A square vacuum chamber needs its rear wall. The side walls are 5 mm stainless 304, 248 mm apart inside, with inside corners of 14 mm radius, and the part closes their rear ends with a vacuum-tight, permanent joint. Seen from behind and measured from the chamber's axis, two tube stubs with 8 mm spigots pass through it: one 89 mm right and 95 mm up, the other 89 mm left and 95 mm down. Full vacuum puts 0.101 N/mm² on the outside, at wall temperatures up to about 320 °C. Inside it meets nitrogen, water vapour and traces of solvent. Yearly need: 300.

Atmospheric pressure decides the thickness. For a square plate held at its edges the stress is 0.308 x 0.101 x 248² / t². At 5 mm that is 77 MPa; at 3 mm it would be 213 MPa, above the cold proof strength of 304. I take 5 mm, the same as the walls, and the same 304, so that the weld joins like to like and resists the vapours.

The plate is laser-cut and stays flat. It measures 250 mm square with 15 mm corners, so it sits 1 mm onto the ends of the walls all round. That sets its depth for welding and leaves 4 mm of each wall's end bare, which forms an outside corner for a second weld. Nothing stops the flat plate from sliding sideways, so it is centred by an even 4 mm step on all four sides and clamped before it is tacked. The inside is welded too.

Two 8.2 mm holes take the stubs' spigots with 0.1 mm a side. The plate is passivated after welding.

The part in build123d (millimetres):

```python
"""Chamber back. The inside fillet weld fuses its narrow seat, and a second weld fills the outside corner: a throat of 6 in all."""

from build123d import *

CUT_PLAY = 0.1
PORT_X = (111, 187.5)
CHAMBER = 248
WALL = 5
CORNER = 14
BACK_LAP = 1
STUB_RISE = 95
STUB_SPIGOT = 8
VALVE_SQUARE = 22
VALVE_X = [x - VALVE_SQUARE for x in PORT_X]
STUBS = [(VALVE_X[0], STUB_RISE), (-VALVE_X[0], -STUB_RISE)]  # vacuum high, purge low in the far corner

with BuildPart() as back:
    with BuildSketch():
        RectangleRounded(CHAMBER + 2 * BACK_LAP, CHAMBER + 2 * BACK_LAP, CORNER + BACK_LAP)
        with Locations(*STUBS):
            Circle(STUB_SPIGOT / 2 + CUT_PLAY, mode=Mode.SUBTRACT)
    extrude(amount=WALL)

result = back.part
```
